- In a robot's tomato shears, this lever presses a rubber pad on the stalk before the blades cut, and holds the truss afterwards.
- Datum: the blades' pivot; x along the fixed blade, whose edge is at y = 0.5; z from the shearing plane. The moving blade comes from +y and fills z = 0 to 2.5.
- Pivot: a 6 mm shoulder screw at (−16, −7), with room from z = 0 to 11.5.
- Spring: 9 mm across, 7 mm inside, 25 mm long as fitted, 19.5 N, and 1.95 N more for each further millimetre. It stands along y at x = −69, z = 7.15 and pushes from a fixed seat at y = 8.
- Stop: a 14 mm collar round the blades' pivot.
- Pad: 38 x 8 x 3 mm, opposite one on the moving blade from x = 24.5 to 62.5; the middle of both is at z = 7.15. At rest it must lead the fixed edge.
- Stalks must stay at least 24 mm from the pivot.
- Swing 11°; up to 36 N on the pad. Sap and water. 20 a year.

The spring pushes the tail down, so the front rises until it rests on the collar. In that position the pad's seat is tilted by 2.5° and the pad leads the edge by 0.8 mm at its root and 2.4 mm at its tip. A stalk is therefore always gripped before it is cut. The spring acts 53 mm from the pivot and the pad's middle lies at 59.5 mm, so the grip starts at 19.5 × 53 / 59.5 = 17.4 N. At the full 11° the spring is 10.3 mm shorter and acts at 53.9 mm, so the grip ends at 39.6 × 53.9 / 59.5 = 36 N.

A horn beside the pad rises to y = 14 and keeps stalks out of the throat.

The lever is 8.3 mm thick and runs above the moving blade. A 10 mm boss reaches down beside that blade, which gives the bore 11.2 mm of length on its screw.

It is milled from flat 6061-T6 bar in two set-ups; the tail's thread, which runs along y, takes a third. The weakest section is under the collar, where the lever is only 6 mm high. At 36 N it sees about 36 MPa, and the metal yields at 240 MPa. An M3 thread in the tail takes a screw whose head centres the spring.

The part in build123d (millimetres):

```python
"""Clamp lever."""

from functools import cache
from build123d import *

PAD_T = 3
BLADE_T = 2.5
Y = Vector(0, 1, 0)
Z = Vector(0, 0, 1)


def outline(points, plane=Plane.XY, radius=0):
    """A polygon; a point's third number, or else radius, rounds that corner."""
    with BuildSketch() as sketch:
        with BuildLine():
            Polyline(*[p[:2] for p in points], close=True)
        make_face()
        for p in points:
            if r := (p[2] if len(p) > 2 else radius):
                fillet(sketch.vertices().sort_by_distance((*p[:2], 0))[0], r)
    face = sketch.face()
    return plane * (face if face.normal_at().Z > 0 else -face)


def posts(points, way, d, length, mode=Mode.ADD):
    add([Solid.make_cylinder(d / 2, length, Plane(origin=p, z_dir=way)) for p in points], mode=mode)


def holes(points, way, d, depth):
    posts(points, way, d, depth, Mode.SUBTRACT)


CLAMP_PAD = (38, 8)
BLADE_SCREW = (-16, -7)
THROAT = 24
CLAMP_LOW = BLADE_T + 0.5
CLAMP_TOP = 11.3
CLAMP_LEAD = 2.5
CLAMP_MIDDLE, CLAMP_Z = THROAT + 0.5 + CLAMP_PAD[0] / 2, (CLAMP_LOW + CLAMP_TOP) / 2
SPRING_X = -69
SPRING_LOW = -17
THRUST_COLLAR = (14, 6.1, 4.4)
EDGE_Y = 0.5
LEVER_SEAT = Pos(BLADE_SCREW) * Rot(0, 0, CLAMP_LEAD) * Pos(CLAMP_MIDDLE - BLADE_SCREW[0], -EDGE_Y - PAD_T - BLADE_SCREW[1], CLAMP_Z)


@cache
def make_clamp_lever():
    """Drawn as it rests against the thrust collar."""
    root, tip = ((LEVER_SEAT * Pos(x, 0, 0)).position for x in (-CLAMP_PAD[0] / 2 - 3, CLAMP_PAD[0] / 2))
    (x, y), rest, tail = BLADE_SCREW, -THRUST_COLLAR[0] / 2, SPRING_X - 5
    with BuildPart() as p:
        extrude(outline([(tail, SPRING_LOW, 0.5), (tail, SPRING_LOW - 5.5, 2), (tail + 14, SPRING_LOW - 5.5, 10), (x - 4, rest - 6, 20), (14, rest - 6, 20), (32, rest, 20), (tip.X, tip.Y - 3.5, 2), (tip.X, tip.Y),
                         (root.X, root.Y, 1.6), (THROAT - 0.3, 3.2, 1), (18.5, 14, 1), (15, 14, 1), (15, rest, 3.5), (x + 8, rest, 3.5), (x + 4, y + 6, 4), (x - 5, y + 6, 4), (x - 9, y - 1, 8), (tail + 12, SPRING_LOW, 8)],
                        Plane.XY.offset(CLAMP_LOW)), CLAMP_TOP - CLAMP_LOW)
        posts([(x, y, CLAMP_LOW)], -Z, 10, CLAMP_LOW - 0.1)
        holes([(x, y, 0)], Z, 6.05, CLAMP_TOP)
        holes([(SPRING_X, SPRING_LOW, CLAMP_Z)], -Y, 3, 6)
    return p.part


result = make_clamp_lever()
```
